A lamp sits in a long sheet-metal housing on the roof of a machine. Both ends of the housing are open and need closing.

Requirements, measured from the roof at the housing's middle:
- The housing is painted mild steel, 2 mm thick. Inside it is 172 wide and 70 high, with 2 mm radii in its upper corners. At its foot the sides fold outward into flanges that lie on the roof; toward the inside these folds are rounded to 4 mm.
- One end passes a 5 mm lamp cable through a rubber grommet, made for a 12 mm hole in a 2 mm panel; its lip is 16 across. The other end lets the housing breathe.
- The lamp gives off 16 W.
- The roof gets wet when the machine is hosed down, so openings belong well above it.
- No load but handling.
- 100 a year, two for each machine, preferably all alike.

This is a flat plate that fills the housing's section: 172 x 70 mm, with 2 mm radii on the upper corners to follow the folds, and a small toe at each lower corner. It is laser cut from mild steel, so it welds to the housing and is painted with it.

At its foot the housing curves away from the plate into its flanges. Square lower corners would leave a gap at each side, 4 mm wide at the roof and 4 mm high, where water can run in. So a toe reaches 2 mm out under each fold, and slopes back to the plate's side at 45 degrees. A toe that followed the fold to its end would run out into a feather edge, which the laser burns away. Mine leaves a slit of about 0.5 mm at its widest, and the weld between plate and housing closes it. This weld must run on past the toes' tips, and be ground flush with the flanges' underside, before the housing is painted.

The grommet fixes the thickness at 2 mm and the hole at 12 mm. I put the hole on the centreline, 52 mm up. Its lower edge is then 46 mm above the wet roof, and 10 mm remain between the grommet's lip and the housing's top.

Both ends get the same hole. One takes the cable, and the other stays open as the vent, so a single part serves both ends and can't be mixed up.

The model, in FreeCAD:

```python
"""Lamp end, drawn lying flat.

x runs across the housing from its middle, y is the height above the roof, and z runs through the plate.
"""

import FreeCAD as App
import Part
from FreeCAD import Vector

SHEET = 2  # thickness of housing and plate, and the radius of the upper corners
LAMP_W = 176
LAMP_H = 72
LAMP_HOLE_Z = 52
GROMMET_HOLE = 12
TOE = 2  # how far each lower corner reaches out under the housing's fold, and its height

width = LAMP_W - 2 * SHEET
height = LAMP_H - SHEET

# the right half from the toe's tip upward, then its mirror image
half = [(width / 2 + TOE, 0), (width / 2, TOE), (width / 2, height)]
points = [Vector(x, y, 0) for x, y in half + [(-x, y) for x, y in half[::-1]]]
plate = Part.Face(Part.makePolygon(points + points[:1])).extrude(Vector(0, 0, SHEET))
corners = [
    e for e in plate.Edges
    if abs(e.CenterOfMass.y - height) < 1e-6 and abs(e.CenterOfMass.z - SHEET / 2) < 1e-6
]
plate = plate.makeFillet(SHEET, corners)

# vent at one end, cable at the other
hole = Part.makeCylinder(GROMMET_HOLE / 2, SHEET + 2, Vector(0, LAMP_HOLE_Z, -1))

result = plate.cut(hole)
Part.show(result)
```
